A test rig's cabinet cart needs a bottom side member between two upright posts whose facing sides are 500 mm apart; each post holds the head of an M8 x 20 button screw in its slot, 4.5 mm behind its face, on the member's centreline. Measured from one post, a 40 mm square upright stands on the member at 250 mm, held by the same kind of screw, which has to be tightened from below with a 5 mm key, while 8 mm panels stand 12.25 mm deep in its top and two brackets with M6 slot nuts, at 24 and 476 mm on the inner side, carry half of a 3 kg equipment tray. Nothing is mounted on the outer side, and four members are needed a year.

Panels, brackets and an upright all want a slot, so I take stock 40 x 40 mm slotted profile in 6063-T6 and saw it to 500 mm. Four a year justify no special section.

The profile has slots on three sides: the top one takes panels and upright, the inner one the tray's brackets. The outer side has nothing to hold and stays closed. An 8.3 mm slot mouth passes the 8 mm panel, and the slot is 12.25 mm deep.

Both ends are tapped M8, 20 mm deep, in the profile's own core hole. The post's screw reaches 20 − 4.5 = 15.5 mm into the thread, so it cannot bottom.

A 6 mm hole runs from bottom to top at 250 mm. It lets the 5 mm key reach the screw under the upright. Hole and threads are made in one jig.

The part in FreeCAD (millimetres):

```python
"""Long sill. z runs along it from one post, x points up, and y to the closed outer side."""

import FreeCAD as App
import Part
from FreeCAD import Vector

P = 40
HALF = P / 2
SLOT, LIP, SLOT_FLOOR = 8.3, 4.5, 7.75
SLOT_SIDE = [(SLOT / 2, HALF + 1), (SLOT / 2, HALF - LIP), (10, HALF - LIP), (10, 12.6), (5.2, SLOT_FLOOR)]
CORE, CORE_TAP = 6.8, 20  # core hole for M8, and depth of its threads
KEY_HOLE = 6  # lets a key reach a frame screw
A_L = 580
X, Z = Vector(1, 0, 0), Vector(0, 0, 1)

length = A_L - 2 * P


def rounded_bar(x, y, size, radius):
    """A square bar along z about (x, y), with rounded long edges."""
    bar = Part.makeBox(size, size, length, Vector(x - size / 2, y - size / 2, 0))
    return bar.makeFillet(radius, [e for e in bar.Edges if e.BoundBox.ZLength > length / 2])


# closed: no slot toward +y
points = [Vector(x, y, 0) for x, y in SLOT_SIDE[::-1] + [(-x, y) for x, y in SLOT_SIDE]]
slot = Part.Face(Part.makePolygon(points + points[:1])).extrude(Z * length)

cuts = [rounded_bar(x, y, 6, 2) for x in (-15, 15) for y in (-15, 15)]
cuts += [slot.rotated(Vector(0, 0, 0), Z, turn) for turn in (90, 180, 270)]
cuts.append(Part.makeCylinder(CORE / 2, length))
rail = rounded_bar(0, 0, P, 4)
for tool in cuts:
    rail = rail.cut(tool)

for z, way in ((0, Z), (length, -Z)):
    rail = rail.cut(Part.makeCylinder(8 / 2, CORE_TAP, Vector(0, 0, z), way))
rail = rail.cut(Part.makeCylinder(KEY_HOLE / 2, P, Vector(-HALF, 0, A_L / 2 - P), X))

result = rail.removeSplitter()
Part.show(result)
```
